- The wearing, gripping surface under the toe of a powered foot.
- It covers the underside of a nylon block. From the line where the block's curve starts, the block runs 30 mm flat to the rear and 38 degrees round a 47 mm radius to the front.
- In plan the block is 90 mm wide at the rear, narrowing between 14 and 2 mm behind that line to 36 mm.
- A force film, 25 mm wide, lies flush in the block's face from 15 mm behind the line to 24 degrees round the curve. It must feel pressure but no shear.
- The film's lead runs to the block's rear edge in a groove in the same face, 6 mm wide and 4 mm deep. Two sunk M4 screws, 21 mm behind the line and 22 mm to each side of the middle, also lie under the tread.
- The neighbouring flat tread is 3 mm thick and must be level with this one.
- Up to 1000 N when the user stands on the toes; smooth hospital floors.
- 80 a year, and worn ones get replaced.

Rubber grips a smooth floor and passes pressure on to the film. A 3 mm sheet keeps the sole level with the tread beside it.

The outline follows the block, so no edge hangs over to peel. On the narrow front the film's bed leaves about 5 mm of block on each side, and the curve runs on 11 mm past its end. Glue goes all round the film, save across its lead's groove, but not on it. That alone doesn't keep the floor's drag off the film: rubber that is pressed on it grips it, glue or no glue. A loose PTFE sheet, 25 x 35 mm and 0.1 mm thick, must be laid between film and tread before they are glued up. With a friction of about 0.1 it still leaves the film a shear of about a tenth of the pressure; the rest of the drag passes round it.

The blank is laser-cut flat, about 62 mm long: 30 mm plus 38 degrees at a mean radius of 48.5 mm. It is then bent cold on to the block with contact glue, for cured rubber keeps no dependable curve from a warm form. The glue has to hold it bent, but that is little: at 5 MPa the 36 mm wide front asks about 8 N mm. A rubber mould would be hard to justify for so plain a strip.

CAD program (CadQuery, mm):

```python
"""Toe tread, as it lies on the nylon block (the rocker).

X runs forward from the line where the block's curve starts. Z points up from the block's top, which is CARRIER_T above its flat face.
"""

import math
import cadquery as cq

CARRIER_T = 12
TOE_ROCKER = (30, 45, 18, 38)  # flat, half, tongue: lengths; sweep: degrees of curve
ROCKER_R = 47
ROCKER_SHOULDER = 14
TREAD_T = 3


def polar(r, angle):
    return r * math.cos(math.radians(angle)), r * math.sin(math.radians(angle))


def round_curve(under, sweep):
    """The point that lies so far under the rocker's curve, so many degrees round it."""
    x, z = polar(ROCKER_R + under, sweep - 90)
    return x, z + ROCKER_R - CARRIER_T


def rocker_layer(flat, sweep, upper, lower):
    """The section of a layer between two depths under the rocker's face."""
    return (
        cq.Workplane("XZ")
        .moveTo(-flat, -CARRIER_T - upper)
        .lineTo(*round_curve(upper, 0))
        .threePointArc(round_curve(upper, sweep / 2), round_curve(upper, sweep))
        .lineTo(*round_curve(lower, sweep))
        .threePointArc(round_curve(lower, sweep / 2), round_curve(lower, 0))
        .lineTo(-flat, -CARRIER_T - lower)
        .close()
    )


def rocker_plan(flat, half, tongue, reach):
    side = [(-flat, half), (-ROCKER_SHOULDER, half), (-2, tongue), (reach, tongue)]
    return cq.Workplane("XY").polyline([(x, -y) for x, y in side] + side[::-1]).close()


flat, half, tongue, sweep = TOE_ROCKER

plan = rocker_plan(flat, half, tongue, ROCKER_R).extrude(-(CARRIER_T + TREAD_T)).edges("|Z and <X").fillet(3)

result = (
    rocker_layer(flat, sweep, 0, TREAD_T)
    .extrude(half, both=True)
    .intersect(plan)
)
```
